- The base of a small racing quadcopter; everything else is fixed to it. 200 a year.
- Datum: middle of the four rotors, nose toward +y.
- Motors at (±44, ±35): foot 12.2 mm across, four M2 screws on a 9 mm circle at 45 degrees to the line from the middle, and a 4.5 mm clear hole for the shaft clip.
- Circuit boards: four M2 screws at the corners of a 25.5 mm square, turned 45 degrees, centred on (0, -1). Their nuts, 4 mm across flats and 1.6 mm high, must lie flush with the top.
- Four posts, M2, at (±8, 18.3) and (±5.5, -28).
- A printed bumper slips over the end of each arm, held from below by the motor's two outer screws.
- A capacitor, 6.3 mm across and 8 mm long, is glued crosswise on the nose, its middle at (0.9, 23.3).
- A socket under the middle of the boards must be reachable from below.
- Worst load: 17.4 N upward on one corner, up to 9 mm outside the motor's axis.
- The router can't cut carbon or glass laminate. Used over grass and gravel.

The corner load decides this part. With carbon and glass ruled out, I choose woven phenolic laminate, 3 mm thick, routed in one set-up with body and arms in one piece.

Each arm is 5.5 mm wide. Its weakest section is 21.8 mm from the middle, where the gusset begins, so the lever is about 43.5 mm and the stress 17.4 x 43.5 / 8.25 = 92 MPa. The laminate stands 130 to 150 MPa along its threads, but less on the bias. So the plate must be cut with its nose at 45 degrees to the weave, which brings the threads within 7 degrees of every arm. From there the arm widens at 40 degrees, with a 5 mm blend to soften the notch.

At the motors the arm swells to a 13 mm pad, wider than the foot, and ends in a blunt point.

Hexagon recesses 4.15 mm across flats sink the nuts and stop them turning, with 1.4 mm of plate left below. A 20 mm square window, turned with the boards, gives access to the socket and lets air in.

CAD program (FreeCAD, mm):

```python
"""Bottom plate."""

import FreeCAD as App
import Part
from FreeCAD import Vector
from math import atan2, cos, degrees, hypot, radians, sin, sqrt, tan

MOTOR_X, MOTOR_Y = 44, 35
ARM_L, ARM_ANGLE = hypot(MOTOR_X, MOTOR_Y), degrees(atan2(MOTOR_Y, MOTOR_X))
ARMS = {"front left": 180 - ARM_ANGLE, "front right": ARM_ANGLE, "rear right": -ARM_ANGLE, "rear left": 180 + ARM_ANGLE}
BOTTOM_T = 3  # thickness of the bottom plate
M2_CLEAR = 2.2
FRONT_POST, REAR_POST = (8, 18.3), (5.5, -28)
POSTS = [(side * x, y) for x, y in (FRONT_POST, REAR_POST) for side in (-1, 1)]
ARM_W, PAD_W, PAD_CORNER = 5.5, 13, 3
PAD_FLARE = (-11, -4.5)  # where the arm starts and ends widening, from the motor's axis
PAD_POINT = (4.6, 9)  # where the pad starts to narrow, and its point; under the bumper
ARM_BLEND, ROOT_BLEND = 7, 2
GUSSET_AT, GUSSET_L, GUSSET_ANGLE, GUSSET_BLEND = 20, 5, 40, 5
MOTOR_PCD, CLIP_RELIEF_D = 9, 4.5  # micro motor foot: 4 x M2 on a 9 mm circle
MOTOR_HOLES = [(MOTOR_PCD / 2 * cos(radians(a)), MOTOR_PCD / 2 * sin(radians(a))) for a in (45, -45, 135, -135)]
STACK_PITCH, STACK_Y = 25.5, -1  # "whoop" board pattern 25.5 x 25.5, turned by 45 degrees
STACK_R = STACK_PITCH / sqrt(2)
STACK = [(STACK_R, STACK_Y), (0, STACK_Y + STACK_R), (-STACK_R, STACK_Y), (0, STACK_Y - STACK_R)]
NUT_H = 1.6
RECESS_AF, RECESS_R = 4.15, 0.55  # hexagon recesses for the lock nuts
BELLY_WINDOW, BELLY_WINDOW_R = 20, 4  # cooling window, through which the USB adapter plugs in
TAIL = [(8.5, -26.5), (8.3, -29.6), (5.8, -31.1), (0, -29.8)]  # right half of the outline, as are the next two
NOSE = [(5.5, 27.5), (8.5, 21), (10.8, 19.5), (10.8, 10)]
FLANK = [(21.1, 0.8), (21.1, -2.8), (8.5, -15.6)]
CORNER_R = 1.1


def both_sides(half):
    """A right half outline, completed by its mirror image."""
    return half + [(-x, y) for x, y in reversed(half) if x]


def along_arm(half):
    """A half outline on one side of an arm's middle line, completed by its mirror image."""
    return half + [(u, -v, r) for u, v, r in reversed(half) if v]


def polar(r, angle):
    a = radians(angle)
    return r * cos(a), r * sin(a)


def rotor_seat(arm):
    return App.Placement(Vector(*polar(ARM_L, ARMS[arm]), 0), App.Rotation(Vector(0, 0, 1), ARMS[arm]))


def rounded_prism(corners, height):
    """A prism on z = 0 over a polygon, whose corners are given as (x, y, radius)."""
    points = [Vector(x, y, 0) for x, y, _ in corners]
    bends = []  # start, middle and end of each corner's arc
    for i, p in enumerate(points):
        r = corners[i][2]
        if not r:
            bends.append((p, None, p))
            continue
        a = (points[i - 1] - p).normalize()
        b = (points[(i + 1) % len(points)] - p).normalize()
        half = a.getAngle(b) / 2
        reach = r / tan(half)
        middle = p + (a + b).normalize() * (r / sin(half) - r)
        bends.append((p + a * reach, middle, p + b * reach))
    edges = []
    for i, (start, middle, end) in enumerate(bends):
        if middle is not None:
            edges.append(Part.Arc(start, middle, end).toShape())
        edges.append(Part.LineSegment(end, bends[(i + 1) % len(bends)][0]).toShape())
    return Part.Face(Part.Wire(edges)).extrude(Vector(0, 0, height))


def make_arm():
    """An arm with its pad and its root, from its point to inside the body, about the motor's axis."""
    half, neck = PAD_W / 2, ARM_W / 2
    start = GUSSET_AT - ARM_L
    wide = neck + GUSSET_L * tan(radians(GUSSET_ANGLE))
    return rounded_prism(along_arm([
        (PAD_POINT[1], 0, PAD_CORNER),
        (PAD_POINT[0], half, PAD_CORNER),
        (PAD_FLARE[1], half, ROOT_BLEND),
        (PAD_FLARE[0], neck, ARM_BLEND),
        (start, neck, GUSSET_BLEND),
        (start - GUSSET_L, wide, 0),
        (start - 2 * GUSSET_L, wide, 0),
    ]), BOTTOM_T)


def hole(x, y, d):
    return Part.makeCylinder(d / 2, BOTTOM_T + 2, Vector(x, y, -1))


def make_bottom_plate():
    body = rounded_prism([(x, y, CORNER_R) for x, y in both_sides(NOSE + FLANK + TAIL)[::-1]], BOTTOM_T)
    arms = []
    for name in ARMS:
        arm = make_arm()
        arm.Placement = rotor_seat(name)
        arms.append(arm)
    plate = body.fuse(arms).removeSplitter()

    # the only sharp upright edges are those where the arms meet the body
    blended = [v.Point for e in plate.Edges if isinstance(e.Curve, Part.Circle) for v in e.Vertexes]
    roots = [e for e in plate.Edges
             if e.BoundBox.ZLength > BOTTOM_T / 2
             and all(e.Vertexes[0].Point.distanceToPoint(p) > 0.001 for p in blended)]
    plate = plate.makeFillet(CORNER_R, roots)

    w = BELLY_WINDOW / 2
    window = rounded_prism([(x, y, BELLY_WINDOW_R) for x, y in ((w, w), (-w, w), (-w, -w), (w, -w))], BOTTOM_T)
    window.Placement = App.Placement(Vector(0, STACK_Y, 0), App.Rotation(Vector(0, 0, 1), 45))
    cuts = [window]

    recess_r = RECESS_AF / 2 / cos(radians(30))
    recess = rounded_prism([(*polar(recess_r, 30 + 60 * i), RECESS_R) for i in range(6)], NUT_H)
    cuts += [recess.translated(Vector(x, y, BOTTOM_T - NUT_H)) for x, y in STACK]

    cuts += [hole(x, y, M2_CLEAR) for x, y in POSTS + STACK]
    for name in ARMS:
        seat = rotor_seat(name)
        cuts.append(hole(seat.Base.x, seat.Base.y, CLIP_RELIEF_D))
        for x, y in MOTOR_HOLES:
            p = seat.multVec(Vector(x, y, 0))
            cuts.append(hole(p.x, p.y, M2_CLEAR))
    for tool in cuts:
        plate = plate.cut(tool)
    return plate


result = make_bottom_plate()
Part.show(result)
```
